- The running surface of a small free roller, one of 12 round a mecanum wheel. 960 a year.
- Wheel: 72 mm radius at the ground. The roller's axis passes 61 mm from the wheel's axis, at 45° to it. The wheel should roll as if round.
- The tread sits on a polyamide core, 44.4 long and 12 across, with five ribs 14 across and 3 wide, 8 apart about the middle. It must never creep or come off.
- The roller turns between two fingers 48 apart.
- Load: 350 N, near the roller's end at times, with up to 157 N along the roller's axis.
- Smooth indoor floors, often damp; 5 mm door strips.

Two needs meet here: a curved outline and a grip on the core that can't slip. Moulding TPU of 95 Shore A straight round the core gives both, and 960 a year carries a simple two-plate mould. A sleeve turned to the curve would still have to be fixed to the core.

The outline follows from the wheel. At mid-length the radius is 72 − 61 = 11 mm, so 22 mm across. Toward the ends it falls to 9.2 mm, and each point then touches the ground at the same wheel radius.

The tread is 44 mm long, 0.2 mm short of the core at each end, so the mould can close on the core. The TPU bonds to the polyamide and fills the spaces between the ribs. The 157 N along the axis puts only 0.1 MPa on the bond, and the ribs back it up.

Over the outer ribs at least 2.8 mm of TPU remains. The end edges are rounded to 1.5 mm. A fine groove runs round each end.

The model, in FreeCAD:

```python
"""Roller tread."""

import math
import FreeCAD as App
import Part
from FreeCAD import Vector

SIDES = (-1, 1)
WHEEL_R = 72
ROLLER_ANGLE = 45
ROLLER_D, TREAD_L, TREAD_EDGE_R = 22, 44, 1.5  # tread of 95 Shore A
ROLLER_CIRCLE_R = WHEEL_R - ROLLER_D / 2
SEAM_AT, SEAM_W = 3, 0.6  # a fine line round each end of the tread
CORE_D = 12
RIB_D, RIB_W, RIB_PITCH, RIBS = 14, 3, 8, 5  # the tread bonds to the polyamide core, and these ribs take the thrust as well
RIB_SPOTS = [(k - (RIBS - 1) / 2) * RIB_PITCH for k in range(RIBS)]


def tread_radius(z):
    """The roller's radius, z from its middle, that keeps the wheel's outline round."""
    sine, cosine = math.sin(math.radians(ROLLER_ANGLE)), math.cos(math.radians(ROLLER_ANGLE))
    turn = 0
    for _ in range(20):
        turn += (z - ROLLER_CIRCLE_R * cosine**2 / sine * math.tan(turn) - WHEEL_R * sine * math.sin(turn)) / (2 * WHEEL_R)
    return math.hypot(1, cosine * math.tan(turn)) * (WHEEL_R * math.cos(turn) - ROLLER_CIRCLE_R)


end, seam = tread_radius(TREAD_L / 2), TREAD_L / 2 - SEAM_AT

# the outline's arc, and the rounded edges tangent to it and to the ends
sagitta = ROLLER_D / 2 - end
arc_r = (sagitta**2 + (TREAD_L / 2) ** 2) / (2 * sagitta)
arc_x = ROLLER_D / 2 - arc_r
edge_z = TREAD_L / 2 - TREAD_EDGE_R
edge_angle = math.asin(edge_z / (arc_r - TREAD_EDGE_R))
edge_x = arc_x + (arc_r - TREAD_EDGE_R) * math.cos(edge_angle)
mid_angle = (edge_angle + math.pi / 2) / 2


def edge_point(angle, side):
    """A point on the rounded edge at one end of the tread."""
    return Vector(edge_x + TREAD_EDGE_R * math.cos(angle), 0, side * (edge_z + TREAD_EDGE_R * math.sin(angle)))


bottom, top = [Vector(edge_x, 0, s * TREAD_L / 2) for s in SIDES]
arc_bottom, arc_top = [edge_point(edge_angle, s) for s in SIDES]
bore_bottom, bore_top = [Vector(CORE_D / 2, 0, s * TREAD_L / 2) for s in SIDES]
section = Part.Face(Part.Wire([
    Part.makeLine(bore_bottom, bottom),
    Part.Arc(bottom, edge_point(mid_angle, -1), arc_bottom).toShape(),
    Part.Arc(arc_bottom, Vector(ROLLER_D / 2, 0, 0), arc_top).toShape(),
    Part.Arc(arc_top, edge_point(mid_angle, 1), top).toShape(),
    Part.makeLine(top, bore_top),
    Part.makeLine(bore_top, bore_bottom),
]))
for s in SIDES:
    circle = Part.makeCircle(SEAM_W / 2, Vector(tread_radius(seam), 0, s * seam), Vector(0, 1, 0))
    section = section.cut(Part.Face(Part.Wire(circle)))

tread = section.Faces[0].revolve(Vector(0, 0, 0), Vector(0, 0, 1), 360)
for z in RIB_SPOTS:
    tread = tread.cut(Part.makeCylinder(RIB_D / 2, RIB_W, Vector(0, 0, z - RIB_W / 2)))

result = tread
Part.show(result)
```
